A robot lifts smooth, dry mouldings by vacuum. This part joins its hollow stem to the work and seals at both. 100,000 are needed a year, at no more than 0.30 euros each.

Heights are measured down from the face of the stem's hexagon (8 mm across flats):
- shank, 5.6 mm in diameter, from 0 to 3.5 mm;
- head, 6.8 mm in diameter, from 3.5 to 5.5 mm, with a 2 mm air hole that must not be throttled;
- work face, at most 14 mm down, with a clear spot 15 mm across. The robot's error is 0.5 mm.

Duty:
- hold at least 3.8 N at 0.6 bar below atmosphere;
- follow faces 8 degrees out of square;
- take 1 mm of overtravel with under 3 N;
- stay on the wet stem against 15 N;
- change by hand;
- work from -40 to 200 °C.

Only a silicone covers -40 to 200 °C at this price and still stretches over the head by hand. I take 50 Shore A, compression moulded.

- **Socket:** a 5.2 mm entry grips and seals the 5.6 mm shank. Below it a 6.5 mm chamber traps the head, so the ledge takes the 15 N and not friction, which a wet stem lacks.
- **Lip:** 12 mm in diameter. The 11.4 mm inside its land gives 102 mm² × 0.06 N/mm² = 6.1 N in theory, which leaves room for losses above 3.8 N.
- **Skirt:** thick at the root and thin at the lip, over a cone 1.5 mm deep, so 1 mm of overtravel does not bottom it.
- **Neck:** 6.5 mm in diameter under a 10.4 mm collar, so that it bends to a tilted face.
- **Passage:** 2.5 mm at the cone, wider than the stem's hole, and tapered so the core draws out through the socket.

The height is 12.5 mm. Grip, push and retention need tests.

The model, in FreeCAD:

```python
"""Suction cup, round about Z: z runs up from the lip at 0 to the face of the stem's hexagon at 12.5 mm, from which the brief measures down."""

import math

import FreeCAD as App
import Part
from FreeCAD import Vector

HEIGHT = 12.5
COLLAR_D = 10.4
COLLAR_LENGTH = 6.3
RIM_THICKNESS = 0.9
GROOVE_WIDTH = 1.1
GROOVE_D = 9.0
GROOVE_R = 0.3
NECK_D = 6.5
NECK_TOP = 4.2
LIP_D = 12.0
LIP_EDGE = 0.25  # a flat that the mould can fill, in place of a feather edge
SKIRT_HEIGHT = 2.5
SKIRT_BLEND_R = 0.5
ENTRY_D = 5.2
ENTRY_LENGTH = 3.5
CHAMBER_D = 6.5
CHAMBER_LENGTH = 2.0
FLOOR_R = 0.5
LEDGE_R = 0.3
PASSAGE_D = 2.5  # at its mouth in the cone
PASSAGE_DRAFT = 1.0  # degrees, widening toward the socket
OUTLET_R = 0.5  # where the passage opens into the chamber
SEAL_LAND = 0.3  # flat under the lip
CUP_DEPTH = 1.5  # also the skirt's whole stroke
COLLAR_BOTTOM = HEIGHT - COLLAR_LENGTH
GROOVE_TOP = HEIGHT - RIM_THICKNESS
GROOVE_BOTTOM = GROOVE_TOP - GROOVE_WIDTH
LEDGE = HEIGHT - ENTRY_LENGTH
SOCKET_FLOOR = LEDGE - CHAMBER_LENGTH


def rings(shape, z):
    """The circular edges at this height, from the smallest to the largest."""
    circles = [e for e in shape.Edges if isinstance(e.Curve, Part.Circle)]
    return sorted((e for e in circles if abs(e.Curve.Center.z - z) < 1e-4), key=lambda e: e.Curve.Radius)


# Skirt, neck, shoulder and collar
profile = Part.makePolygon([
    Vector(0, 0, 0),
    Vector(LIP_D / 2, 0, 0),
    Vector(LIP_D / 2, 0, LIP_EDGE),
    Vector(NECK_D / 2, 0, SKIRT_HEIGHT),
    Vector(NECK_D / 2, 0, NECK_TOP),
    Vector(COLLAR_D / 2, 0, COLLAR_BOTTOM),
    Vector(COLLAR_D / 2, 0, HEIGHT),
    Vector(0, 0, HEIGHT),
    Vector(0, 0, 0),
])
cup = Part.Face(profile).revolve(Vector(0, 0, 0), Vector(0, 0, 1), 360)
cup = cup.makeFillet(SKIRT_BLEND_R, rings(cup, SKIRT_HEIGHT))

# Ring groove under the rim
groove_base = Vector(0, 0, GROOVE_BOTTOM)
groove = Part.makeCylinder(COLLAR_D / 2 + 1, GROOVE_WIDTH, groove_base).cut(
    Part.makeCylinder(GROOVE_D / 2, GROOVE_WIDTH, groove_base)
)
cup = cup.cut(groove)
cup = cup.makeFillet(GROOVE_R, [rings(cup, z)[0] for z in (GROOVE_BOTTOM, GROOVE_TOP)])

# Suction room: a shallow cone, so that the skirt is stiff at its root and thin at the lip
cup = cup.cut(Part.makeCone(LIP_D / 2 - SEAL_LAND, PASSAGE_D / 2, CUP_DEPTH))

# Entry bore, which grips and seals the stem's shank
cup = cup.cut(Part.makeCylinder(ENTRY_D / 2, ENTRY_LENGTH, Vector(0, 0, LEDGE)))

# Retaining chamber, whose ledge hangs on the stem's head
cup = cup.cut(Part.makeCylinder(CHAMBER_D / 2, CHAMBER_LENGTH, Vector(0, 0, SOCKET_FLOOR)))
cup = cup.makeFillet(FLOOR_R, rings(cup, SOCKET_FLOOR))
cup = cup.makeFillet(LEDGE_R, [rings(cup, LEDGE)[-1]])

# Air passage through the neck: seamless up to the socket, with a sharp mouth in the cone where its flash tears off
passage_length = SOCKET_FLOOR - CUP_DEPTH
outlet_radius = PASSAGE_D / 2 + passage_length * math.tan(math.radians(PASSAGE_DRAFT))
cup = cup.cut(Part.makeCone(PASSAGE_D / 2, outlet_radius, passage_length, Vector(0, 0, CUP_DEPTH)))
cup = cup.makeFillet(OUTLET_R, [rings(cup, SOCKET_FLOOR)[0]])

result = cup
Part.show(result)
```
